Air lifts a flap at the inlet of a robot vacuum's dust bin each time the fan starts, and the flap's 2 mm hinge pins lie in slots that are open at the top. This part must keep them in. Measured from the hinge's axis, the slots are in two ribs at x ±51 to ±54, whose tops are 1.2 mm above the axis and which reach 5 mm behind it. The bin's ABS front wall stands 1.5 mm in front of the axis. A filter frame rests 2.7 mm above the axis. The flap, 18 mm long and 1.2 mm thick, has its back face in line with the axis, and swings up and back until it leans 8 degrees above level. Dust must not collect round the pins; 100,000 a year.

Only 1.5 mm is free between the ribs' tops and the filter frame, so the part is a plain strip of 1.5 mm ABS sheet, cut on a steel-rule die. The same plastic as the bin lets it be glued to the ribs.

It is 110 mm long and passes the ribs by 1 mm at each end, so it covers both slots. The pins' tops lie 0.2 mm below it, and the flap still turns freely.

In depth it runs from the front wall to the back of the ribs, 6.5 mm in all. The open flap rises at 8 degrees and is only 0.7 mm above the axis at the strip's rear edge, where the strip's underside is at 1.2 mm. So the strip doesn't shorten the flap's swing.

CAD program (FreeCAD, mm):

```python
"""Flap keeper. Its underside is z = 0, which lies 1.2 mm above the hinge's axis; the axis runs along x at y = FLAP_Y, and +y points behind it."""

import math
import FreeCAD as App
import Part
from FreeCAD import Vector

DRAFT = 0.6  # degrees by which the bin's moulded front wall leans; the strip's own edges are square
WALL = 2.5
BIN_Y = 57
BIN_TOP = 59
INLET_X = 48
SIEVE_Z = 43
FLAP_Y = BIN_Y + 4.15
KEEPER_T = 1.5


def taper(height):
    return height * math.tan(math.radians(DRAFT))


x0, x1 = -INLET_X - 7, INLET_X + 7
y0, y1 = BIN_Y + WALL + taper(BIN_TOP - SIEVE_Z + KEEPER_T), FLAP_Y + 5

keeper = Part.makeBox(x1 - x0, y1 - y0, KEEPER_T, Vector(x0, y0, 0))
corners = [e for e in keeper.Edges if e.BoundBox.ZLength > KEEPER_T / 2]
keeper = keeper.makeFillet(1, corners)

result = keeper
Part.show(result)
```
